- The only link between the two side plates of a small peristaltic pump. It holds the front plate parallel to the rear one, with a rotor bearing in each.
- Distance between the plates' inner faces: 90 mm, matching the shoulders of the rotor shaft.
- Datum: rotor axis; x toward the tubing cassette, z up.
- Both plates take M4 screws at x 26.5 and 35.5 and 2 mm dowels at x 22.2 and 39.8, all at z −3. The screws reach 8.5 mm past the inner faces.
- Room: the rotor turns within 15 mm of its axis. Cassette parts begin at x 44 and above z 1.5, and tubes and wires run below z −9.5.
- An operator pulling the cassette with 40 N puts 20 N on the front plate, in any direction.
- Drips of reagent, wiping with 70% ethanol.
- 1,000 pieces a year.

The front plate hangs on this bar alone, so the bar's ends must be parallel and its length true. It is milled from 6061 and anodised, 90 mm long between its end faces.

Its section is 22 x 8 mm. The height leaves 0.5 mm under the cassette's lid and 2.5 mm above the wires, and 2 mm of metal above and below each M4 thread. The width takes two screws and two dowels in one row. With the dowels 17.6 mm apart, the front plate can't twist on the bar's end, and both bearings stay in line. The bar starts 5 mm clear of the rotor.

The weak direction is up and down. There, 20 N at 90 mm bends the bar by 20 x 90³ / (3 x 69,000 x 939) = 0.08 mm, and only while somebody pulls. Sideways it moves about 0.01 mm.

The part in FreeCAD (millimetres):

```python
"""Bridge."""

import FreeCAD as App
import Part
from FreeCAD import Vector

Y = Vector(0, 1, 0)
CHEEK = 45
BRIDGE = (20, 42, -7, 1)
BRIDGE_SCREWS = [(26.5, -3), (35.5, -3)]
BRIDGE_DOWELS = [(22.2, -3), (39.8, -3)]


def drill(body, points, along, *steps):
    """Holes at the points, in steps of (diameter, depth)."""
    for d, depth in steps:
        body = body.cut([Part.makeCylinder(d / 2, depth, Vector(*p), along) for p in points])
    return body


x0, x1, z0, z1 = BRIDGE
bridge = Part.makeBox(x1 - x0, 2 * CHEEK, z1 - z0, Vector(x0, -CHEEK, z0))
for side in (-1, 1):
    bridge = drill(bridge, [(x, side * CHEEK, z) for x, z in BRIDGE_SCREWS], Y * -side, (4, 14))
    bridge = drill(bridge, [(x, side * CHEEK, z) for x, z in BRIDGE_DOWELS], Y * -side, (2, 6))

result = bridge
Part.show(result)
```
